This shaft carries a crawler's 1.2 kg camera fork, centred 128 mm forward of z 0, turns it endlessly and passes its wires. Along z it runs in two 20 x 32 x 7 bearings at z 1 and 26, and takes a hard seal sleeve of 22 mm bore from z 35 to 45; at z 49 it closes the fork's 48 mm bore, watertight, on four M2.5 threads at 28 mm radius, 45° off the x axis, and carries a 45 mm circuit board at z 55 on two M2 screws at 20 mm radius. Behind the bearings a collar, springs, a gear slipping at 0.9 N m, a washer with a 3 x 0.8 mm tab, a 1 mm retaining ring at z −10 and a ring magnet from z −12.2 all have 17 mm bores and load it with 240 N. A fixed slip ring, 12.4 mm thick, reaches in to z 6, and its plugs need a 10 mm passage; 200 a year, filled with gas.

Even three times the head's weight bends the shaft with only 3.5 N m, about 5 MPa at the front bearing. Strength doesn't ask for steel, so I turn it from 6061 in one piece with its disc. The lip seal would wear aluminium, but it runs on the separate hard sleeve.

The bore is 13 mm to z 7, which clears the slip ring by 0.3 mm all round, then 10 mm for the plugs. Outside, the diameters rise from 17 to 20 to 22 mm, so that everything slides on from the rear in turn.

The wall under the clutch is 2 mm. A slot 1 mm deep takes the washer's tab and keeps the slipping gear from turning the retaining ring.

The 63 mm disc is 4 mm thick, with countersunk holes from behind. Its spigot centres the fork, holds an O-ring and takes the board's screws. A 2 mm cross hole lets the gas round the slip ring.

The part in build123d (millimetres):

```python
"""Roll spindle. Hollow for the slip ring; its disc closes the fork."""

from collections import namedtuple
from math import cos, radians, sin
from build123d import *

UP = (0, 0, 1)
DOWN = (0, 0, -1)
RIGHT = (-1, 0, 0)
PITCH = {2: 0.4, 2.5: 0.45, 3: 0.5, 4: 0.7, 5: 0.8, 6: 1, 8: 1.25}  # ISO metric coarse
CLEAR = {2: 2.4, 2.5: 2.9, 3: 3.4, 4: 4.5, 5: 5.5}
SINK = {2: 4.48, 2.5: 5.6, 3: 6.72, 4: 8.96, 5: 11.2}  # heads to ISO 10642
LEAD_IN = 0.4
FIT = 0.04
GROOVE = {2: (2.5, 1.5), 1.5: (2, 1.15), 1: (1.4, 0.8)}  # O-ring cord: width and depth of its groove
Holes = namedtuple("Holes", "kind out at d depth pitch", defaults=(None,))


def polar(r, angle):
    return r * cos(radians(angle)), r * sin(radians(angle))


def span(size, middle=0):
    return middle - size / 2, middle + size / 2


def circle_of(r, count, z, start=0):
    return [(*polar(r, start + 360 * k / count), z) for k in range(count)]


ROLL_BEARING_Z = (1, 26)
ROLL_CLIP_Z = 33
ROLL_GEAR_Z = -8
GEAR_SEAT_D = 17
SPINDLE_END = -12.2
ROLL_SHOULDER_Z = ROLL_BEARING_Z[0] - 0.1
TAB_WASHER, WASHER_TAB = (22, 1), (3, 0.8)  # keeps the slipping gear off the ring: diameter and thickness; its tab's width and depth
ROLL_RING_Z = ROLL_GEAR_Z - TAB_WASHER[1] - 1  # a spiral ring has no lugs, so the motor's pinion, which drives the gear, passes it with 1.6 to spare when the motor is put in from behind
SPINDLE_BORE, SPINDLE_BORE_Z = 10, 7  # passes the slip ring's three plugs, one after another
VENT_D = 2
SPINDLE_VENT_Z = 22
DISC_D, DISC_Z, DISC_T, FORK_BORE, FORK_SPIGOT = 63, 45, 4, 48, 6
DISC_SCREWS = circle_of(28, 4, DISC_Z, 45)
HEAD_BOARD_SCREWS = circle_of(20, 2, 0)
SPINDLE_HOLES = [
    Holes("drill", DOWN, DISC_SCREWS, CLEAR[2.5], DISC_T), Holes("sink", DOWN, DISC_SCREWS, SINK[2.5], 0),
    Holes("drill", RIGHT, [(-10, 0, SPINDLE_VENT_Z)], VENT_D, 6.5),
    Holes("tap", UP, [(x, y, DISC_Z + DISC_T + FORK_SPIGOT) for x, y, _ in HEAD_BOARD_SCREWS], 2, 5)]
C = LEAD_IN
DISC_FACE, FORK_SPIGOT_R, FORK_GROOVE_R = DISC_Z + DISC_T, (FORK_BORE - FIT) / 2, FORK_BORE / 2 - GROOVE[1.5][1]
SPINDLE = [(6.5, SPINDLE_END), (8.2, SPINDLE_END), (8.48, SPINDLE_END + 0.3), (8.48, ROLL_RING_Z), (8.1, ROLL_RING_Z), (8.1, ROLL_RING_Z + 1.1), (8.48, ROLL_RING_Z + 1.1),
           (8.48, ROLL_SHOULDER_Z), (9.6, ROLL_SHOULDER_Z), (10, ROLL_SHOULDER_Z + C), (10, ROLL_CLIP_Z), (10.7, ROLL_CLIP_Z), (11, ROLL_CLIP_Z + 1), (11, DISC_Z),
           (DISC_D / 2 - 0.5, DISC_Z), (DISC_D / 2, DISC_Z + 0.5),
           (DISC_D / 2, DISC_FACE), (FORK_SPIGOT_R, DISC_FACE), (FORK_SPIGOT_R, DISC_FACE + 2), (FORK_GROOVE_R, DISC_FACE + 2), (FORK_GROOVE_R, DISC_FACE + 4), (FORK_SPIGOT_R, DISC_FACE + 4),
           (FORK_SPIGOT_R, DISC_FACE + FORK_SPIGOT - 0.8), (FORK_SPIGOT_R - C, DISC_FACE + FORK_SPIGOT), (17, DISC_FACE + FORK_SPIGOT), (17, DISC_FACE), (SPINDLE_BORE / 2, DISC_FACE),
           (SPINDLE_BORE / 2, SPINDLE_BORE_Z + C), (SPINDLE_BORE / 2 + C, SPINDLE_BORE_Z), (6.5, SPINDLE_BORE_Z)]


def facing(at, out):
    return Location(Plane(origin=at, z_dir=out))


def drill(table):
    """Cuts rows of holes: threads at their major diameter with the tap drill's depth beyond, seats with a lead-in."""
    below = dict(align=(Align.CENTER, Align.CENTER, Align.MAX), mode=Mode.SUBTRACT)
    for h in table:
        with Locations(*[facing(p, h.out) for p in h.at]):
            if h.kind == "sink":
                Cone(0.5, h.d / 2, h.d / 2 - 0.5, **below)
                continue
            Cylinder(h.d / 2, h.depth, **below)
            if h.kind in ("tap", "tap flat"):
                pitch = h.pitch or PITCH[h.d]
                Cylinder((h.d - pitch) / 2, h.depth + 1.6 * pitch, **below)
            if h.kind in ("bore", "ream") and h.d > 5:
                Cone(h.d / 2 - 0.1, h.d / 2 + LEAD_IN, LEAD_IN + 0.1, **below)


def turn(section, mode=Mode.ADD):
    """Revolves a half section (radius, z) about z."""
    with BuildSketch(Plane.XZ, mode=Mode.PRIVATE) as half:
        with BuildLine():
            Polyline(*section, close=True)
        make_face()
    revolve(half.sketch, axis=Axis.Z, mode=mode)


def slab(plane, depth, u, v, r=0, mode=Mode.ADD):
    """Extrudes a rectangle from u[0] to u[1] and v[0] to v[1], with corner radius r."""
    with BuildSketch(plane, mode=Mode.PRIVATE) as outline:
        with Locations(((u[0] + u[1]) / 2, (v[0] + v[1]) / 2)):
            size = abs(u[1] - u[0]), abs(v[1] - v[0])
            RectangleRounded(*size, r) if 0 < r < min(size) / 2 else SlotOverall(max(size), min(size), 90 * (size[1] > size[0])) if r else Rectangle(*size)
    extrude(outline.sketch, depth, dir=plane.z_dir, mode=mode)


def key_seat(r, z, width, length, depth):
    """A round-ended keyway on a shaft's +x side."""
    slab(Plane.YZ.offset(r - depth), depth + 1, span(width), span(length, z), width / 2, Mode.SUBTRACT)


TAB_SLOT = (GEAR_SEAT_D / 2, SPINDLE_END, WASHER_TAB[0] + 0.2, 2 * (ROLL_GEAR_Z - SPINDLE_END + 2), WASHER_TAB[1] + 0.2)  # open at the spindle's end

with BuildPart() as spindle:
    turn(SPINDLE)
    key_seat(*TAB_SLOT)
    drill(SPINDLE_HOLES)

result = spindle.part
```
